Each folding propeller blade turns on an upright 6 mm bolt between two flat aluminium faces. We want a washer at each side of the blade's root, to stop the nylon root from rubbing on metal and to give an even drag.

The root is a round eye, 28 mm across. It bears on two rings: from its 6.2 mm hole out to 12 mm diameter, and from 22.4 mm to its edge. Springs press the stack with 150 N. The blade must stay where a hand sets it, yet swing out by itself when the rotor spins. Up to 1.5 mm of height can be spared at each face. There is dust, dew and sun, and no one will grease it. A drone has 24, so 4,800 a year.

Acetal slides dry on both aluminium and nylon and takes up little water, so the drag stays steady without grease. The washer is flat, and laser-cut from 1 mm sheet: no tool, and within the 1.5 mm allowed.

The bore is 6.2 mm, free on the 6 mm bolt. The outside is 26 mm, which covers most of the eye's outer ring and stays 1 mm inside its edge, so nothing sticks out to catch. The washer touches about 220 mm² of the eye's two rings, and 150 N presses it with only 0.7 MPa.

With a friction coefficient of 0.2 and a mean radius of 9 mm, the two faces give 2 x 150 x 0.2 x 9 = 540 N mm. That should hold a folded blade against handling; the coefficient is to be tested.

CAD program (FreeCAD, mm):

```python
"""Blade washer."""

import FreeCAD as App
import Part
from FreeCAD import Vector

WASHER_D = 26
WASHER_T = 1
PIVOT_HOLE = 6.2

washer = Part.makeCylinder(WASHER_D / 2, WASHER_T)
hole = Part.makeCylinder(PIVOT_HOLE / 2, WASHER_T + 2, Vector(0, 0, -1))

result = washer.cut(hole)
Part.show(result)
```
